- Closes a vacuum pump's wall where eight insulated contacts pass through, and holds the plug's locking screw.
- Datum: the flat on the pump's base, at the socket's centre; plus is outward.
- The base has a 30 mm bore, 7 mm deep, ending on a shoulder round a 25 mm wire room. A 27 × 2 mm O-ring seals in that bore.
- A plastic shell on the flat has a 2 mm floor. Its opening is 26.3 mm across, with a flat edge 11.65 mm above centre. It keeps this part in and sets its angle.
- Contacts: 1.5 mm pins on a 17.5 mm circle, the first 22.5° above horizontal. Each is brazed into an alumina bead, 4.45 mm across and 5 mm long, whose front lies at +2 mm.
- The plug's M4 screw enters at +18 mm.
- Air outside, vacuum inside: 0.1 × 707 = 71 N inward.
- 1,000 a year.

Eight brazed ceramic joints have to stay tight, and that decides the material. Kovar expands about as little as alumina, so the joints cool from brazing with little stress. The disc is turned, drilled and milled, then nickel-plated after brazing.

The rear part is 29.9 mm across and 7 mm thick. It rests on the base's shoulder, which takes the 71 N. Its groove has a 27 mm root, so the 2 mm O-ring is squeezed to 1.5 mm, by a quarter.

In front, a 26 mm face stands 2 mm out, level with the shell's floor. One edge is milled flat 11.5 mm above centre to fix the angle of the pins.

The eight holes are 4.5 mm, which leaves a 0.025 mm braze gap round each bead. There is 2.2 mm of metal between holes and 2.5 mm behind the groove.

The 6.5 mm bush is one piece with the disc. Its M4 hole stops after 9 mm in solid metal, so the screw opens no leak.

The part in build123d (millimetres):

```python
"""Feedthrough disc."""

from collections import namedtuple
from build123d import *

BODY_D = 131
EDGE = 0.5
Groove = namedtuple("Groove", "z width root")  # z is its middle, root a diameter
SQUEEZED = 0.75  # what is left of an O-ring's cord
SHELL_FLOOR = 2
PINS = 8
PIN_PCD = 17.5
BEAD_D = 4.5
BUSH_D, BUSH_H, BUSH_TAP = 6.5, 18, 9  # M4, for the plug's screw
FEED_FACE = 26  # the feedthrough's face, in the shell's floor
FEED_FLAT = 11.5  # keys that face to the shell
FEED_D = 30
FEED_T = 7
FEED_CORD = 2
FEED_GLAND = Groove(-FEED_T / 2, 2.7, FEED_D - 2 * SQUEEZED * FEED_CORD)
FEEDTHROUGH = ([(FEED_D - 0.1, -FEED_T, EDGE), (FEED_D - 0.1, 0, 0.2), (FEED_FACE, 0), (FEED_FACE, SHELL_FLOOR, 0.2), (BUSH_D, SHELL_FLOOR),
                (BUSH_D, BUSH_H, 0.3)], [(0, -FEED_T), (0, BUSH_H - BUSH_TAP), (4, BUSH_H - BUSH_TAP), (4, BUSH_H)])


def contours(outline):
    """The outside and the inside of a turned outline as (radius, z) points, with the chamfers cut."""
    outside, inside = outline
    loop = outside + inside[::-1]
    corners = [Vector(d / 2, z) for d, z, *_ in loop]
    cut = []
    for i, (_, _, *size) in enumerate(loop):
        here, neighbours = corners[i], (corners[i - 1], corners[(i + 1) % len(loop)])
        ends = [here + (other - here).normalized() * size[0] for other in neighbours] if size else [here]
        cut.append([(end.X, end.Y) for end in ends])
    return sum(cut[:len(outside)], []), sum(cut[len(outside):], [])[::-1]


def section(outline, grooves=()):
    """Half the section of a turned piece, with the grooves in its outside."""
    outside, inside = contours(outline)
    with BuildSketch(Plane.XZ) as half:
        Polygon(*outside, *inside[::-1], align=None)
        for groove in grooves:
            with Locations((groove.root / 2, groove.z)):
                Rectangle(BODY_D, groove.width, align=(Align.MIN, Align.CENTER), mode=Mode.SUBTRACT)
    return half.sketch


with BuildPart() as disc:
    revolve(section(FEEDTHROUGH, [FEED_GLAND]))
    with Locations((0, FEED_FLAT)):
        Box(FEED_D, FEED_D, SHELL_FLOOR, align=(Align.CENTER, Align.MIN, Align.MIN), mode=Mode.SUBTRACT)
    with PolarLocations(PIN_PCD / 2, PINS, 180 / PINS):
        Hole(BEAD_D / 2)

result = disc.part
```
